Six M14 screws of class 12.9 hold a robot's aluminium arm to its shoulder reducer, in two rows of three. This part lies under the heads of one row and protects the casting, whose alloy yields near 200 MPa. From the reducer's axis, the row's screws stand at (42, 0), (40, 28.5) and (40, −28.5) mm. Each is tightened to about 80 kN, on a washer 24 mm across with a 15 mm bore. The arm offers a flat milled pad, 36 mm wide along the row, with 15.5 mm holes. The screws' length allows up to 4 mm here. The place is open to view and to dust. Each robot has two such rows, which makes 1,200 pieces a year.

On its washer alone, one screw presses with 80,000 N on the 264 mm² round the arm's hole, or 303 MPa, and the aluminium would creep. A steel plate 3 mm thick spreads the force at about 45° to a ring 30 mm across. Less the 15.5 mm hole, that is 518 mm² and 154 MPa.

One plate for three screws is quicker to place than three loose discs, and cannot turn. It follows the row as a curved slot shape, 31 mm wide and about 88 long, which keeps nearly the whole 30 mm ring on steel and leaves a margin on the pad. S235 is enough, because steel confined under a washer bears well above its yield in tension. It is laser-cut flat with its three holes, and needs no machining. Blackening suits a visible piece indoors.

The model, in FreeCAD:

```python
"""J2 kidney plate."""

import math
import FreeCAD as App
import Part
from FreeCAD import Vector

CLEAR = {14: 15.5}

HUB_SCREW = 14
HUB_SCREWS = (42, 40, 28.5)  # a row of three: x of the middle one, x and y of the others
KIDNEY, KIDNEY_BOW = 31, 2  # width of the plate under that row, which bows more than the row does
KIDNEY_T = 3


def polar(radius, angle):
    return Vector(radius * math.cos(math.radians(angle)), radius * math.sin(math.radians(angle)), 0)


def kidney_outline():
    middle, x, y = HUB_SCREWS
    end_x, middle_x = x - KIDNEY_BOW / 2, middle + KIDNEY_BOW / 2
    bow = middle_x - end_x
    radius = (y**2 + bow**2) / (2 * bow)
    angle = math.degrees(math.asin(y / radius))
    centre = Vector(middle_x - radius, 0, 0)
    outer, inner = radius + KIDNEY / 2, radius - KIDNEY / 2

    outer_low, outer_high = centre + polar(outer, -angle), centre + polar(outer, angle)
    inner_low, inner_high = centre + polar(inner, -angle), centre + polar(inner, angle)
    tip_low = Vector(end_x, -y, 0) + polar(KIDNEY / 2, -angle - 90)
    tip_high = Vector(end_x, y, 0) + polar(KIDNEY / 2, angle + 90)

    arcs = [
        Part.Arc(outer_low, centre + Vector(outer, 0, 0), outer_high),
        Part.Arc(outer_high, tip_high, inner_high),
        Part.Arc(inner_high, centre + Vector(inner, 0, 0), inner_low),
        Part.Arc(inner_low, tip_low, outer_low),
    ]
    return Part.Wire([arc.toShape() for arc in arcs])


middle, x, y = HUB_SCREWS
spots = [(x, -y), (middle, 0), (x, y)]

plate = Part.Face(kidney_outline()).extrude(Vector(0, 0, KIDNEY_T))
for a, b in spots:
    plate = plate.cut(Part.makeCylinder(CLEAR[HUB_SCREW] / 2, KIDNEY_T + 2, Vector(a, b, -1)))

result = plate
Part.show(result)
```
